A tall, curved machine door of 2 mm steel sheet drums and loses its shape when it is lifted off its hinges. Design a stiffener for its inside; each of the two doors gets four at different heights, so 1,200 a year.

The door is 2,303 high. In plan its inner face is an arc of 773 mm radius over 80°, running out into a flat at each end. The flats carry hinges and latch and must stay free. At the heights provided, fittings inside the door reach out to a radius of 710 mm from the arc's centre.

The only loads are handling and someone leaning on the shut door. The stiffener should also show the fitter whether the sheet has been rolled to the right radius.

The door needs depth across its curve, and a template for its radius. A flat arc standing on edge to the sheet gives both. Cut by laser it is accurate without rolling or bending, and at this number it needs no tool.

I use 3 mm DC01, which welds well to the 2 mm skin. The outer edge has a radius of 772.8, 0.2 less than the door's inner face, so it drops in without force and still shows up a badly rolled sheet. The inner edge has a radius of 740. That makes the rib 32.8 deep and keeps it 30 outside the fittings.

It covers 76° of the 80° arc, so each end stops about 27 mm before the flat, clear of hinges and latch. It has no hand and fits either door.

The model, in build123d:

```python
"""Door rib."""

from math import cos, radians, sin
from build123d import *

SKIN = 2
SHEET = 3
DOOR_R = 775
DOOR_ANGLE = 40
CUT = Mode.SUBTRACT


def polar(r, angle):
    return r * cos(radians(angle)), r * sin(radians(angle))


with BuildPart() as p:
    with BuildSketch():
        Circle(DOOR_R - SKIN - 0.2)
        Circle(DOOR_R - 35, mode=CUT)
        Polygon((0, 0), polar(2 * DOOR_R, 92 - DOOR_ANGLE), polar(2 * DOOR_R, 88 + DOOR_ANGLE), align=None, mode=Mode.INTERSECT)
    extrude(amount=SHEET)

result = p.part
```
